Under the deck of a 5 t cart a rocking beam carries the front wheels. Design the piece that ends its swing on each side and backs up its spring.

Take the rocker's pivot line as datum. The spring is 63 mm across and stands 550 mm out, midway between two S235 cross tubes whose facing sides are 372 mm apart. From the spring's foot to the deck's flat underside is 116 mm. The spring is 100 mm long when free, gives 0.3 kN/mm, and should be squeezed by 3 to 5 mm at rest. At full swing it is 20 mm shorter still.

The rocker's two upright plates, 20 mm thick and centred 150 mm either side of the spring, then hit your piece with 55 kN together. Their top edges will be cut to suit it. A main beam begins 700 mm out. We need 120 a year, for indoor use.

A flat bar laid against the deck from cross tube to cross tube serves spring and both plates at once. It is of S355, as the strength sum shows. It is sawn to 372 mm and welded in; no other machining is needed.

Thickness follows from the spring: 116 - 20 = 96 mm of room squeezes a 100 mm spring by 4 mm.

At 150 mm wide the bar reaches 625 mm from the pivot, so the plates strike further out than the spring, which lowers the force for a given moment.

Strength without the deck's help: each plate brings 27.5 kN, 36 mm from a tube, which is 0.99 kN m. The spring adds 7.2 kN x 372 / 4 = 0.67 kN m. Over a section modulus of 150 x 20² / 6 = 10,000 mm³ that is 166 MPa at mid-length, below the 225 MPa yield of S235 at this thickness.

But the plates come up tilted and meet only the bar's outer edge, 75 mm off its middle. Each twists its end of the bar with 27.5 kN x 75 mm = 2.06 kN m, a shear of 2.06 kN m / (0.305 x 150 x 20²) = 113 MPa. The bending at the plate is (27.5 + 3.6) kN x 36 mm = 1.12 kN m, or 112 MPa. Together that is √(112² + 3 x 113²), about 225 MPa: alone, a bar of S235 would be at its yield, with nothing in hand. So the steel is S355, which yields at 345 MPa, 1.5 times that stress.

CAD program (CadQuery, mm):

```python
"""Rocker stop. A bar from cross tube to cross tube: the spring bears on it, and both upright plates of the rocker meet it.

The origin is the bar's own middle, 550 out from the pivot line; x runs outward, y up and z along the bar, parallel to the pivot line.
"""

import cadquery as cq

PIVOT_BLOCK = (240, 100, 40)
BLOCK_IN = 216  # from the bar's middle, along z, to the inner face of each pivot bearing's block, which is centred under a cross tube
BLOCK_MIDDLE = BLOCK_IN + PIVOT_BLOCK[2] / 2
STOP_BAR = (150, 20)  # S355: the tilted plates meet its outer edge and twist it
BEAM = (100, 180, 10)

half = BLOCK_MIDDLE - BEAM[0] / 2
stop = cq.Workplane("XY").box(*STOP_BAR, 2 * half)

result = stop
```
